Users lift this lid to put a cuvette into a photometer. Datum: middle of the hinge axis, in a panel that slopes down to the front by 20.5°. Sizes in mm along that slope.
- Turn on two fixed 2 mm pins, which reach from 30 to 42 left and right. The panel's own knuckles lie inboard of them, at 15 to 30.
- Close on a seat 4.8 below the axis, in a recess 91 wide that ends 113 forward.
- Continue the panel's crowned face, radius 400, which is 2.7 above the seat at the front edge, level with the housing in front of it.
- Shade an opening 67 wide, from 15 to 91 forward: room light disturbs the reading.
- Stay open by itself, and lift with one finger.
- Carry a 6 x 1.5 magnet for a reed switch 5.8 below the seat, 30 left and 108 forward, which stops the ultraviolet lamp.
- V-0 housing part, wiped with 70% ethanol. 1,000 a year.

Light is the main concern, so a rib rings the underside and hangs 3.3 mm below the seat, inside the opening. It leaves 1.5 mm all round. Its front edge swings forward by √(89.4² + 8.1²) - 89.4 = 0.4 mm as the lid lifts, so it doesn't catch.

The lid is injection moulded in PC-ABS V0, like a housing part should be, with a 2.5 mm top and 2 mm sides.

On this slope the lid stands upright at 90 + 20.5 = 110.5°. I let it open to 125°, so it rests 14.5° past upright and stays there. Two leaves beside the hinge then land on the panel's knuckles and stop it.

The barrels are 5.2 mm thick and drilled 2.15 mm, so they turn freely on the 2 mm pins. At the front the crown runs down flush and gives no grip. A raised tab, 31 mm wide, has a hollow beneath it, 5 mm high at the front. The housing in front hides the lower 2.7 mm, so 2.3 mm is left for a fingernail. That is enough, as the lid takes only about 0.2 N to lift there. If the hollow ended 14 mm behind the front edge, the tab would make the top 4.6 mm thick just behind it, which would leave a sink mark. So the hollow runs back under the whole tab, and its roof follows the tab's top at 2.5 mm. The magnet sits in a 6.1 mm pocket, 1.5 mm deep, close to the seat.

The part in CadQuery (millimetres):

```python
"""Cuvette lid, closed. x runs right, y up the slope and z out of the panel;
the middle of the hinge axis lies at (65.8, 131, 2.1)."""

import cadquery as cq

pin_d = 2  # hinge pins
magnet_d, magnet_h = 6, 1.5  # for the lamp's interlock
bezel_v = (18, 137)
crown_r, crown_h, skin = 400, 4.45, 2.5
lid_x = (20.6, 111)
lid_seat = -2.7
hinge_v, hinge_n, hinge_r, knuckle = 131, 2.1, 2.6, 15
port_x, port_w, port_v, tab_w = sum(lid_x) / 2, 67, (40, 116), 31
lid_magnet = (36, 28.5, -2.4)


def span(middle, size):
    return middle - size / 2, middle + size / 2


def grown(ends, by):
    return ends[0] - by, ends[1] + by


def block(x, y, z, r=0, angle=0):
    """A rectangle with corners r, extruded from z[0] to z[1] and narrowing by the draft angle."""
    outline = cq.Sketch().rect(x[1] - x[0], y[1] - y[0])
    if r:
        outline = outline.vertices().fillet(r).reset()
    return (
        cq.Workplane("XY", origin=(sum(x) / 2, sum(y) / 2, z[0]))
        .placeSketch(outline)
        .extrude(z[1] - z[0], taper=angle)
    )


def crowned(x, v, n, depth=0, r=1):
    """A drafted block from level n up to the crown, less depth."""
    crown = (
        cq.Workplane("YZ", origin=(x[0] - 5, sum(bezel_v) / 2, crown_h - crown_r))
        .circle(crown_r - depth)
        .extrude(x[1] - x[0] + 10)
    )
    return block(x, v, (n, 8), r, 1).intersect(crown)


lid_knuckles = [(lid_x[0], lid_x[0] + knuckle), (lid_x[1] - knuckle, lid_x[1])]

edge = hinge_v - 3.8
above_tab = (
    cq.Workplane(cq.Plane((port_x, bezel_v[0], 4.8), (1, 0, 0), (0, 0.06, 1)))
    .rect(100, 100)
    .extrude(10)
)
tab = block(span(port_x, tab_w), (bezel_v[0] + 0.5, 50), (lid_seat, 6), 1, 1).cut(above_tab)

part = crowned(lid_x, (bezel_v[0] + 0.2, edge), lid_seat).union(tab)
for x in (lid_x[0] + knuckle, lid_x[1] - knuckle):  # hinge leaves, which also stop the open lid
    part = part.union(block(span(x, 2 * knuckle - 0.6), (edge - 3, edge - 0.1), (0, hinge_n + 0.9), angle=1))
for x in lid_knuckles:
    part = part.union(block(grown(x, -0.3), (edge - 1, hinge_v), (hinge_n - hinge_r, hinge_n + 0.4)))
    part = part.union(
        cq.Workplane("YZ", origin=(x[0] + 0.3, hinge_v, hinge_n)).circle(hinge_r).extrude(knuckle - 0.6)
    )

drilled = True

# finger scoop, under the whole tab; its roof follows the tab's top
scoop = block(span(port_x, tab_w - 4), (10, 50), (lid_seat, 3), angle=1).cut(
    above_tab.translate((0, 0, -skin))
)

rib_x, rib_v = span(port_x, port_w - 3), grown(port_v, -1.6)
rib = block(rib_x, rib_v, (2.2, -6), 3, 1).cut(
    block(grown(rib_x, -1.5), grown(rib_v, -1.5), (-6, 2.2), 1.5, 1)
)

part = (
    part.cut(crowned(grown(lid_x, -2), (bezel_v[0] + 2.2, hinge_v - 6), lid_seat, skin))
    .cut(scoop)
    .union(rib)
    .union(cq.Workplane("XY", origin=lid_magnet).circle((magnet_d + 3) / 2).extrude(2.2, taper=-1))
    .cut(cq.Workplane("XY", origin=lid_magnet).circle((magnet_d + 0.1) / 2).extrude(magnet_h))
)
if drilled:
    for x in lid_knuckles:
        part = part.cut(
            cq.Workplane("YZ", origin=(x[0], hinge_v, hinge_n)).circle((pin_d + 0.15) / 2).extrude(knuckle)
        )

result = part
```
